Between an underwater motor and its propeller, this piece passes on 0.9 N m of peak torque and thrust of 88 N ahead or 59 N astern. All heights are from the motor's flat top, 28 mm across. There it finds a 9.96 mm pilot, 2 mm high, a 7.5 mm shaft head inside that circle up to 3.5 mm, and two M3 threads 8 mm either side of the axis; six 3 mm vents on a 12 mm radius must stay open.

The propeller's 16 mm boss sits at 23.5 mm. It has a 7 mm bore 5.5 mm deep, holes for two 2.5 mm drive pins 11.4 mm apart, standing 3.5 mm high, and a central M4 screw that reaches down to 22.2 mm. Water should flow smoothly past. It works in salt water, and 1,000 are needed yearly.

Motor and propeller must run on one axis, which points to a turned piece: 6061-T6 bar, light and anodised against salt. A 10 mm recess fits over the pilot and is 4 mm deep, so it clears the shaft head by 0.5 mm.

The body starts at 25 mm diameter and curves in to 16 mm, flush with the propeller's boss. Its foot would cover most of each vent, so the outer 2 mm of the rim slopes back by 0.8 mm and water can pass beneath.

Two M3 screws sit deep in counterbores, which open through the side higher up, where their outer wall would become thin.

At the top a 6.96 mm stub centres the propeller, and its M4 thread clamps it. The drive pins are pressed 4.5 mm into the hub and carry 0.9 / 0.0114 = 79 N each. They hold in both directions, so reversing can't unscrew the propeller.

CAD program (OpenSCAD, mm):

```openscad
// Hub. Bolts to the bell on its pilot, fairs the motor into the propeller and drives it by two pins.

$fn = 96;
eps = 0.01;

MOTOR_AT = 56;
DUCT_AT = 114;
M3_CLEAR = 3.4;
M3_SPOT = 6;
M4 = 4;
M4_PITCH = 0.7;
PIN_PRESS = 0.01;
SLIP = 0.04;  // comes off the stub's diameter, so that it slides into the propeller's bore
LEAD_IN = 0.5;
BREAK = 0.3;
BELL_TOP = 34.5;
PILOT_D = 10;
HUB_D = 25;
HUB_STRAIGHT = 8;
HUB_TOP_D = 16;
HUB_L = DUCT_AT - MOTOR_AT - BELL_TOP;
HUB_RECESS = 4;
HUB_SCREW_R = 8;
HUB_SCREW_SEAT = 5.5;
HUB_SCOOP_AT = 12.5;
HUB_RELIEF = [2, 0.8];  // the foot's rim is turned back over the bell's vents: across, high
STUB_D = 7;
STUB_H = 5;
STUB_THREAD = 9;
STUB_DRILLED = 10.5;
PIN_D = 2.5;
PIN_L = 8;
PIN_R = 5.7;
PIN_PROUD = 3.5;
PIN_DRILL = 2.3;
PIN_DRILLED = 5.2;
HUB_SCREWS = [[0, -HUB_SCREW_R], [0, HUB_SCREW_R]];
DRIVE_PINS = [[-PIN_R, 0], [PIN_R, 0]];

stub = (STUB_D - SLIP) / 2;

// the fairing's arc leaves the straight foot upright and ends at the top's rim
fair_in = (HUB_D - HUB_TOP_D) / 2;
fair_h = HUB_L - HUB_STRAIGHT;
fair_r = (fair_in * fair_in + fair_h * fair_h) / (2 * fair_in);
fair_angle = asin(fair_h / fair_r);
fair_steps = 24;

module profile() {
    polygon(concat(
        [
            [HUB_TOP_D / 2, HUB_L],
            [stub, HUB_L],
            [stub, HUB_L + STUB_H - LEAD_IN],
            [stub - LEAD_IN, HUB_L + STUB_H],
            [0, HUB_L + STUB_H],
            [0, HUB_RECESS],
            [PILOT_D / 2, HUB_RECESS],
            [PILOT_D / 2, LEAD_IN],
            [PILOT_D / 2 + LEAD_IN, 0],
            [HUB_D / 2 - HUB_RELIEF[0], 0],
            [HUB_D / 2, HUB_RELIEF[1]]
        ],
        [for (i = [0 : fair_steps - 1])
            let (a = fair_angle * i / fair_steps)
            [HUB_D / 2 - fair_r * (1 - cos(a)), HUB_STRAIGHT + fair_r * sin(a)]]
    ));
}

// goes down from the origin; both depths are measured from there
module counterbore(d, depth, bore_d, bore_depth) {
    translate([0, 0, -depth]) cylinder(d = d, h = depth);
    translate([0, 0, -bore_depth]) cylinder(d = bore_d, h = bore_depth + eps);
}

module countersink(r) {
    translate([0, 0, -r]) cylinder(r1 = 0, r2 = r + eps, h = r + eps);
}

difference() {
    rotate_extrude() profile();

    translate([0, 0, HUB_L + STUB_H])
        counterbore(M4 - M4_PITCH, STUB_DRILLED, M4, STUB_THREAD);

    for (p = HUB_SCREWS) {
        translate([p[0], p[1], HUB_L])
            counterbore(M3_CLEAR, HUB_L + eps, M3_SPOT, HUB_L - HUB_SCREW_SEAT);

        // the counterbores open outward before their wall gets thin
        translate([0, 0, HUB_SCOOP_AT])
            linear_extrude(HUB_L)
                hull()
                    for (k = [1, 3])
                        translate(k * p) circle(d = M3_SPOT);
    }

    for (p = DRIVE_PINS)
        translate([p[0], p[1], HUB_L]) {
            counterbore(PIN_DRILL, PIN_DRILLED, PIN_D - PIN_PRESS, PIN_L - PIN_PROUD);
            countersink(PIN_D / 2 + BREAK);
        }
}
```
